- The trailing squeegee of a floor scrubber swings 30° each way about this upright shaft.
- Datum: chassis underside, measured downward.
- Two ball bearings, 20 × 42 × 12 mm, at 0 to 12 and 24 to 36 mm, in a fixed housing whose lower lip ends at 40 mm. Their inner rings are 27 mm across. The lower outer ring rests on the lip.
- The yoke that carries the squeegee has an 8 mm top plate, its upper face at 43 mm, with a 10.5 mm hole on the axis.
- The chassis plate, 6 mm thick, has a 35 mm hole above the shaft, within reach until the tank is fitted.
- Load with the squeegee raised, jolts included: 180 N down and a tilting moment of 40 N m.
- Splashed with dirty water.
- 400 a year.

Weight hangs from this shaft, so it needs a shoulder that bears on the lower bearing. A collar, 25 mm across and 12 mm long, fills the space between the bearings. It touches only the 27 mm inner rings and passes the load to the lower one, which sits on the housing's lip.

The shaft is 43 mm long and ends 3 mm below the housing, so the yoke turns clear of it. An M10 thread, 16 mm deep, takes one screw through the yoke. The joint has no drive torque to carry, because the shaft turns freely. For the same reason a shaft that was round all over could spin with the screw while it is tightened or undone: only friction against the yoke would hold it. So its upper end has a hexagon socket, 8 mm across flats and 8 mm deep, for a key put through the hole in the chassis. Once the tank is fitted, it has to come off again before the screw can be undone. The socket is broached in an 8.2 mm pilot hole, which ends 9 mm short of the hole drilled for the thread.

At the yoke the section is 20 mm outside and 10 mm inside, 736 mm³, so 40 N m gives 54 MPa. The bearings share the moment as 40 N m / 24 mm = 1.7 kN each. I turn it from 303 stainless, which machines well and needs no plating on the seats, made 20.01 mm for a light press fit.

The part in build123d (millimetres):

```python
"""Swing shaft."""

import math
from build123d import *

CHASSIS_Z = 276
COARSE = {3: 0.5, 4: 0.7, 5: 0.8, 6: 1.0, 8: 1.25, 10: 1.5}  # pitches of the metric threads
YOKE_TOP = 233


def outline_face(points, plane=Plane.XY):
    """A flat face through corners (u, v) or (u, v, radius)."""
    pts, edges, ends = [Vector(*p[:2]) for p in points], [], []
    for k, (p, c) in enumerate(zip(points, pts)):
        a, b = (pts[k - 1] - c).normalized(), (pts[(k + 1) % len(pts)] - c).normalized()
        radius, half = p[2] if len(p) > 2 else 0, math.radians(a.get_angle(b)) / 2
        ends.append((c + a * (radius / math.tan(half)), c + b * (radius / math.tan(half))))
        if radius:
            edges.append(Edge.make_three_point_arc(ends[-1][0], c + (a + b).normalized() * (radius / math.sin(half) - radius), ends[-1][1]))
    edges += [Edge.make_line(p[1], q[0]) for p, q in zip(ends, ends[1:] + ends[:1]) if (p[1] - q[0]).length > 1e-6]
    return Face(Wire(edges)).moved(plane.location)


def broken(profile, size=0.5):
    """A turned profile (r, z), drawn anticlockwise, with its square outside corners chamfered, but for those of small bores."""
    pts, out = [Vector(*p) for p in profile], []
    for k, c in enumerate(pts):
        a, b = (pts[k - 1] - c).normalized(), (pts[(k + 1) % len(pts)] - c).normalized()
        out += [c + a * size, c + b * size] if c.X > 4.5 and b.cross(a).Z > 0.99 else [c]
    return [(p.X, p.Y) for p in out]


def spin(profile, mode=Mode.ADD):
    revolve(outline_face(profile, Plane.XZ), Axis.Z, mode=mode)


def hole(at, way, d, depth, kind="plain"):
    """A hole from a point along a direction; kind: plain, drill, pilot (blind), tap, ream, sink (for a countersunk head) or chamfer (its mouth broken by 1)."""
    return Vector(at), Vector(way).normalized(), d, depth, kind


def mouth(d, kind):
    """The diameter to which a hole is countersunk."""
    return {"sink": 2.24 * math.floor(d), "chamfer": d + 2}.get(kind)


def drill(holes):
    for at, way, d, depth, kind in holes:
        if head := mouth(d, kind):
            add(Solid.make_cone(head / 2, d / 2, (head - d) / 2, Plane(at, z_dir=way)), mode=Mode.SUBTRACT)
    add([Solid.make_cylinder(d / 2, depth, Plane(at, z_dir=way)) for at, way, d, depth, _ in holes], mode=Mode.SUBTRACT)


def tap_drill(d):
    return round(d - COARSE[d], 1)


Z = Vector(0, 0, 1)
SEAT_20 = 10.005
SWING_SHAFT_PROFILE = broken([(0, 0), (SEAT_20, 0), (SEAT_20, 12), (12.5, 12), (12.5, 24), (SEAT_20, 24), (SEAT_20, CHASSIS_Z - YOKE_TOP), (0, CHASSIS_Z - YOKE_TOP)])
SWING_SHAFT_HOLES = [hole((0, 0, CHASSIS_Z - YOKE_TOP), -Z, 10, 16, "tap")]
SOCKET_FLATS, SOCKET_DEPTH = 8, 8  # for the key that holds the shaft while its screw is turned
SOCKET_PILOT = [(0, 0), (4.8, 0), (4.1, 0.7), (4.1, 10), (0, 12.5)]  # drilled deeper than the socket, to leave room for the broach's chips
SOCKET = [(SOCKET_FLATS / math.sqrt(3) * math.cos(a), SOCKET_FLATS / math.sqrt(3) * math.sin(a)) for a in (math.radians(60 * k) for k in range(6))]
profile = SWING_SHAFT_PROFILE
holes = SWING_SHAFT_HOLES
blind = True

with BuildPart() as part:
    spin(profile)
    if holes:
        drill(holes)
    for at, way, d, depth, _ in holes * blind:
        r, end = tap_drill(d) / 2, depth + 2 * COARSE[d]
        revolve(outline_face([(0, 0), (r, 0), (r, end), (0, end + 0.6 * r)], Plane.XZ).moved(Plane(at, z_dir=way).location), Axis(at, way), mode=Mode.SUBTRACT)
    spin(SOCKET_PILOT, Mode.SUBTRACT)
    extrude(outline_face(SOCKET), SOCKET_DEPTH, dir=Z, mode=Mode.SUBTRACT)

result = part.part
```
